Behind a robot's foot lies a cast box full of cables and hose ends, open on top. It needs a cover that fitters can take off. Datum: the rear edge of the box on its centre line, X forward, in mm.
- Opening: X 18 to 254. It is 434 wide at the rear and draws in to 264 at the front.
- Rim: flat, and 470 wide overall at the rear.
- Six M6 threads: (24, ±225), (124, ±225) and (239, ±140).
- In front, a stop lug begins at X 271 with the fillet at its foot, and a post 24 across stands at (282, 138).
- People will step on it: 1,000 N in the middle, sinking by 1 mm at most.
- Spatter and drips from above.
- 1,500 a year.

Stepping loads set the thickness. Taken as a 434 × 236 mm panel held round its rim, 4 mm steel sinks by about 0.7 mm under 1,000 N. At 3 mm it would sink by (4/3)³ as much, 1.7 mm, which is too far.

The lid is flat S235, laser-cut and powder coated. Its outline follows the opening 15 mm outside it, so it rests on the rim all round and sheds drips. At the back and sides it ends 3 mm inside the rim's outer edge, where a boot won't catch it.

At the front it stops 2 mm short of the lug's foot, and its rounded corner passes the post by 2 mm. Six 6.6 mm holes match the threads. There are no folds or handles: with the screws out, it lifts straight off.

The part in CadQuery (millimetres):

```python
"""Base lid. X counts forward from the robot's upright turning axis, so the rear edge of the box, the brief's datum, lies at X = -624. The underside is at Z = 0."""

import math
import cadquery as cq


def polar(r, angle, centre=(0, 0)):
    return centre[0] + r * math.cos(math.radians(angle)), centre[1] + r * math.sin(math.radians(angle))


def bearing_of(a, b):
    return math.degrees(math.atan2(b[1] - a[1], b[0] - a[0]))


def grid(us, vs):
    return [(u, v) for u in us for v in vs]


def tangents(outline):
    """For each circle, the direction from its centre to where the belt leaves it."""
    return [bearing_of(a, b) - math.degrees(math.acos((a[2] - b[2]) / math.dist(a[:2], b[:2]))) for a, b in zip(outline, outline[1:] + outline[:1])]


CLEAR = {3: 3.4, 4: 4.5, 5: 5.5, 6: 6.6, 8: 9, 10: 11, 12: 13.5, 16: 17.5}
BASE_REAR = -624
BASE_LID = [(BASE_REAR + 20, -215, 17), (-490, -215, 17), (-440, -180, -33), (-372, -130, 17), (-372, 130, 17), (-440, 180, -33), (-490, 215, 17), (BASE_REAR + 20, 215, 17)]
BASE_LID_SCREWS = grid((-600, -500), (-225, 225)) + grid((-385,), (-140, 140))
SHEET = 4


def belt(outline):
    """The closed wire of an outline."""
    leave = tangents(outline)
    wire = cq.Workplane("XY").moveTo(*polar(outline[0][2], leave[-1], outline[0]))
    for k, (a, b) in enumerate(zip(outline, outline[1:] + outline[:1])):
        sweep = (leave[k] - leave[k - 1]) % math.copysign(360, a[2])
        middle, end = [polar(a[2], leave[k - 1] + f * sweep, a) for f in (0.5, 1)]
        wire = wire.threePointArc(middle, end).lineTo(*polar(b[2], leave[k], b))
    return wire.close()


result = (
    belt(BASE_LID)
    .extrude(SHEET)
    .faces(">Z")
    .workplane(origin=(0, 0, SHEET))
    .pushPoints(BASE_LID_SCREWS)
    .hole(CLEAR[6])
)
```
